- Job: hold one end bearing of a belt module's drive shaft and close the block's side.
- Datum: the shaft's axis and the block's side face.
- Block: 50 H7 bore through a 14 mm wall; two M5 threads, 58 apart across the axis, 9.5 deep. The face leaves room for 76 diameter.
- Bearing: 42 outside, 12 wide, its outer face 2.0 mm inside the side face. The shaft ends level with it. The inner ring is 27 across and turns.
- The bore is larger than the bearing because the shaft goes in sideways with its 48 mm pulley flanges fitted.
- Leave 0.1 mm of end play here.
- Load: 2.1 kN radial from the belts, 300 rpm.
- It must come out again without prying on the painted or anodised faces. Indoors, dusty; 300 a year.

Everything that matters here is round and coaxial, so the cap is turned from 6061-T6 bar in line with its seat, then drilled and anodised.

A 14 mm spigot fills the step from the 50 bore down to the 42 bearing with a 4 mm wall, so the radial load goes straight into the block and not through the screws. Over the seat, 2.1 kN is about 4 MPa. The seat's shoulder lies 1.9 mm inside the side face, which leaves the 0.1 mm of play. A 36 mm relief, 1 mm deep, keeps the cap off the turning inner ring and shaft.

The flange is 72 across and 5 thick, enough for two countersunk M5. For removal there is an M5 thread in the middle: a longer screw pushes on the shaft's end and draws the spigot out squarely. A short countersunk screw closes it in service.

The model, in CadQuery:

```python
"""Bearing cap."""

import cadquery as cq

CLEAR = {3: 3.4, 4: 4.5, 5: 5.5, 6: 6.6}
SINK = {4: 8.96, 5: 11.2}  # ISO 10642 heads
LEAD_IN = 0.5
WIDTH = 75
SIDE = WIDTH / 2
POCKET_W = 47
CAP_D = 72
CAP_T = 5
BOSS_D = 42
BOSS_T = 1.5
CAP_SCREW_R = 29
BORE_D, SPIGOT_L, FIT = 50, 14, 0.03
BEARING_D = 42
BEARING_W = 12
BEARING_Y = POCKET_W / 2
BEARING_END = BEARING_Y + BEARING_W
END_FLOAT = 0.2
SEAT_DEEP = SIDE - BEARING_END - END_FLOAT / 2  # from the block's side to the bearing's shoulder
RELIEF_D, RELIEF_L = 36, 1
BOTH = (-1, 1)


def spigot():
    """(radius, z) from the bearing's shoulder round the spigot to the block's side at z = 0."""
    seat, out = BEARING_D / 2, (BORE_D - FIT) / 2
    return [(RELIEF_D / 2, -SEAT_DEEP), (seat, -SEAT_DEEP), (seat, LEAD_IN - SPIGOT_L), (seat + LEAD_IN, -SPIGOT_L),
            (out - LEAD_IN, -SPIGOT_L), (out, LEAD_IN - SPIGOT_L), (out, 0)]


CAP_FLOOR, CAP_TOP = RELIEF_L - SEAT_DEEP, CAP_T + BOSS_T
CAP_POINTS = [(side * CAP_SCREW_R, 0) for side in BOTH]
CAP_FACE = [(BOSS_D / 2 - BOSS_T, CAP_TOP), (BOSS_D / 2, CAP_T), (CAP_D / 2 - 1, CAP_T), (CAP_D / 2, CAP_T - 1)]
inside = [(0, CAP_FLOOR), (RELIEF_D / 2, CAP_FLOOR), *spigot()]

result = (
    cq.Workplane("XZ")
    .polyline([*inside, (CAP_D / 2, 0), *CAP_FACE[::-1], (0, CAP_TOP)])
    .close()
    .revolve(360, (0, 0, 0), (0, 1, 0))
    .copyWorkplane(cq.Workplane("XY", origin=(0, 0, CAP_T)))
    .pushPoints(CAP_POINTS)
    .cskHole(CLEAR[5], SINK[5], 90)
    # Jacking thread, closed by a screw
    .copyWorkplane(cq.Workplane("XY", origin=(0, 0, CAP_TOP)))
    .pushPoints([(0, 0)])
    .cskHole(5, SINK[5], 90)
)
```
